Magnets cannot be bonded straight onto this motor's shaft, which is too slim. A sleeve fills the space and closes the magnetic path behind them.

- Shaft: 80.06 across, steel, hollow to 48; the sleeve must carry 200 N m to it without turning
- Length between the neighbouring rings: 140
- Magnets: inner radius 53.5, eight poles of 38°, about 0.9 T
- Eight spacer strips, one midway between each two poles, each held by two spring pins 2.5 x 8 that reach 5.5 mm into the sleeve. Pins sit 17.5 and 122.5 from the front end, 1.75 mm to opposite sides of the strip's centre line
- 2000 rpm, rotor up to about 120 °C
- 400 a year

The sleeve has to conduct flux, so it is plain S355, turned from thick tube. Its outside is 107 mm to suit the magnets, which leaves a wall of 13.5 mm. Half a pole, 17.7 mm of arc at 0.9 T, returns through that wall at about 1.2 T, well below saturation.

The bore is 80 mm against a shaft of 80.06, and the sleeve goes on warm. The fit gives about 28 MPa of pressure. With friction 0.1 over 140 mm that holds some 3.9 kN m, so no key is needed. Steel on steel also keeps its grip when hot.

Sixteen blind holes, 2.5 mm wide and 6.5 deep, take the spacers' pins with 1 mm to spare. They are drilled in an indexing jig, since they decide where every magnet sits.

CAD program (OpenSCAD, mm):

```openscad
// Rotor sleeve.

$fn = 192;

EDGE = 0.5;
SHEET_T = 0.5;
SHEETS = 280;
STACK_L = SHEET_T * SHEETS;
CORE_SEAT_D = 80;
SLEEVE_OD = 107;
POLES = 8;
MAGNET_ROWS = 4;
SKEW = 1.25;
PIN_D = 2.5;
PIN_HOLE_L = 6.5;

ROW_L = STACK_L / MAGNET_ROWS;
ROW_SKEWS = [for (row = [0 : MAGNET_ROWS - 1]) (row - (MAGNET_ROWS - 1) / 2) * SKEW];

eps = 0.01;

// A ring with its four edges chamfered.
module ring(inner_d, outer_d, length, edge) {
    inner_r = inner_d / 2;
    outer_r = outer_d / 2;
    rotate_extrude()
        polygon([
            [inner_r + edge, 0],
            [outer_r - edge, 0],
            [outer_r, edge],
            [outer_r, length - edge],
            [outer_r - edge, length],
            [inner_r + edge, length],
            [inner_r, length - edge],
            [inner_r, edge]
        ]);
}

module pin_holes() {
    for (pole = [0 : POLES - 1], row = [0, MAGNET_ROWS - 1])
        rotate([0, 0, (pole + 0.5) * 360 / POLES])
            translate([
                SLEEVE_OD / 2 - PIN_HOLE_L,
                SLEEVE_OD / 2 * tan(ROW_SKEWS[row]),
                (row + 0.5) * ROW_L
            ])
                rotate([0, 90, 0])
                    cylinder(d = PIN_D, h = PIN_HOLE_L + eps, $fn = 96);
}

difference() {
    ring(CORE_SEAT_D, SLEEVE_OD, STACK_L, EDGE);
    pin_holes();
}
```
